Please design the large removable cover for the back of a console, 20 a year.

Datum: the lower left fixing point. There are M5 threads at the corners of a rectangle 910 wide and 493 high, and two more at half width: one 14 below the lower row, one 11 above the upper row. All lie in one plane with the frame's rear face. Beyond the corner points, the side posts begin 25 further out, and the top rail 36 further up. Below, another panel ends 31 under the lower row. To one side the next cover begins 60 beyond the points.

The equipment inside needs at least 90 cm² of air openings, half low and half high, none wider than 8. Service staff lift the cover off by hand. It is too large for our tumbling barrel, and it carries no load.

All fixing points lie in one plane, so the cover can stay flat: one laser-cut sheet of 1.5 mm DC01, with no folds. It measures 990 × 573. That laps the posts and the top rail by 15, and leaves 2 mm to the panel below and 20 to the next cover.

Six 5.5 holes take the M5 screws. The two at half width hold the long edges, which would otherwise be free over 910.

Air passes through two rows of 13 upright slots, each 70 × 6, one row low and one high. Together they open 107 cm². At 24 pitch they leave 18 mm of sheet between them.

The corners are rounded to 4. Since the barrel can't take the sheet, brushes break its cut edges by 0.3 on both faces before it is powder-coated.

CAD program (build123d, mm):

```python
"""Wide rear cover."""

import functools
import math
from build123d import *

TUBE = 50
FRAME_X = 780
FRAME_TOP = 971
LINTEL_LOW = FRAME_TOP - TUBE
END_X, MULLION_X = FRAME_X - TUBE / 2, 255
SHEET = 1.5
EDGE_BREAK = 0.3  # on the cut edges that a hand meets
UTILITY_Z = (107, 361)
MIDDLE_SCREWS = [(-250, 378), (-250, 896)]  # the wide rear cover's, in tabs on the utility panel and the upper rail
REAR_SCREWS = {"wide": [(x, z) for x in (-705, 205) for z in (392, 885)] + MIDDLE_SCREWS, "narrow": [(x, z) for x in (305, 705) for z in (135, 885)]}
AIR_HOLE_D = 6
GREY = "#43474b paint"
DC01 = "steel DC01"
CLEAR = {3: 3.4, 4: 4.5, 5: 5.5, 6: 6.6, 8: 9, 10: 11, 12: 13.5}  # clearance holes
ADD, CUT = Mode.ADD, Mode.SUBTRACT
CENTRE = [(0, 0)]


def level(axis, at):
    """The sketch plane square to an axis: (y, z), (x, z) or (x, y) lie in it."""
    return {"x": Plane.YZ.offset(at), "y": Plane.XZ.offset(-at), "z": Plane.XY.offset(at)}[axis]


def push(sketch, start, end, axis="z", mode=ADD, place=None):
    """Extrudes a sketch along an axis from start to end; place turns and shifts the feature."""
    place = place or Location()
    way = Vector(*(float(axis == a) for a in "xyz"))
    extrude(place * level(axis, start).location * sketch, amount=end - start, dir=(place * Pos(way)).position - place.position, mode=mode)


def rod(d, start, end, at=CENTRE, axis="z", mode=ADD, place=None, bore=0):
    with BuildSketch() as sketch:
        with Locations(*at):
            Circle(d / 2)
            if bore:
                Circle(bore / 2, mode=CUT)
    push(sketch.sketch, start, end, axis, mode, place)


def drill(d, start, end, at=CENTRE, axis="z", place=None):
    rod(d, start, end, at, axis, CUT, place)


def pad(w, h, start, end, at=CENTRE, axis="z", r=0, mode=ADD, place=None):
    with BuildSketch() as sketch:
        with Locations(*at):
            RectangleRounded(w, h, r) if r else Rectangle(w, h)
    push(sketch.sketch, start, end, axis, mode, place)


def slot(length, width, start, end, at=CENTRE, axis="z", turn=0, mode=CUT):
    with BuildSketch() as sketch:
        with Locations(*at):
            SlotOverall(length, width, rotation=turn)
    push(sketch.sketch, start, end, axis, mode)


def block(xs, ys, zs, r=0, mode=ADD):
    pad(xs[1] - xs[0], ys[1] - ys[0], *zs, [(sum(xs) / 2, sum(ys) / 2)], r=r, mode=mode)


def cut_edges(sheet):
    """Where a cover's outline, slots and air holes meet its two faces. Screws and fittings fill the other holes."""
    beside = {}
    for face in sheet.faces():
        for edge in face.edges():
            beside.setdefault(edge, []).append(face)
    holes = {faces[0] for faces in beside.values() if len(faces) == 1 and not math.isclose(2 * faces[0].radius, AIR_HOLE_D)}
    square = lambda at, a, b: abs(a.normal_at(at).dot(b.normal_at(at))) < 0.05
    t = 2 * sheet.volume / sheet.area
    across = lambda edge: edge.geom_type == GeomType.LINE and edge.length < 1.2 * t
    return [edge for edge, faces in beside.items() if len(faces) == 2 and holes.isdisjoint(faces) and square(edge @ 0.5, *faces) and not across(edge)]


def brushed(as_cut, edges=cut_edges):
    """A sheet whose cut edges are broken after the laser."""
    @functools.wraps(as_cut)
    def make():
        with BuildPart() as p:
            add(as_cut())
            chamfer(edges(p.part), EDGE_BREAK)
        return p.part
    make.as_cut = as_cut
    return make


PIECES = {}


def listed(name, entry):
    def enter(make):
        make = functools.cache(make)
        make.piece, PIECES[name] = name, entry
        return make
    return enter


def made(name, material, finish, **more):
    return listed(name, {"folder": name.lower().replace(" ", "_"), "material": material, "finish": finish, **more})


def rear_cover(xs, zs, screws):
    """Laps over the frame's rear face, seen from behind; two rows of slots let the heat out.
    The origin lies at floor level in the console's middle: the lower left fixing point is at x = -205, y = 392"""
    with BuildPart() as p:
        block((-xs[1], -xs[0]), zs, (0, SHEET), r=4)
        drill(CLEAR[5], 0, SHEET, [(-x, z) for x, z in screws])
        slot(70, 6, 0, SHEET, [(-sum(xs) / 2 + 24 * k, z) for k in range(-6, 7) for z in (zs[0] + 110, zs[1] - 130)], turn=90)
    return p.part


@made("Wide rear cover", DC01, GREY)
@brushed
def make_wide_rear_cover():
    return rear_cover((10 - END_X, MULLION_X - 10), (UTILITY_Z[1] + 2, LINTEL_LOW + 15), REAR_SCREWS["wide"])


result = make_wide_rear_cover()
```
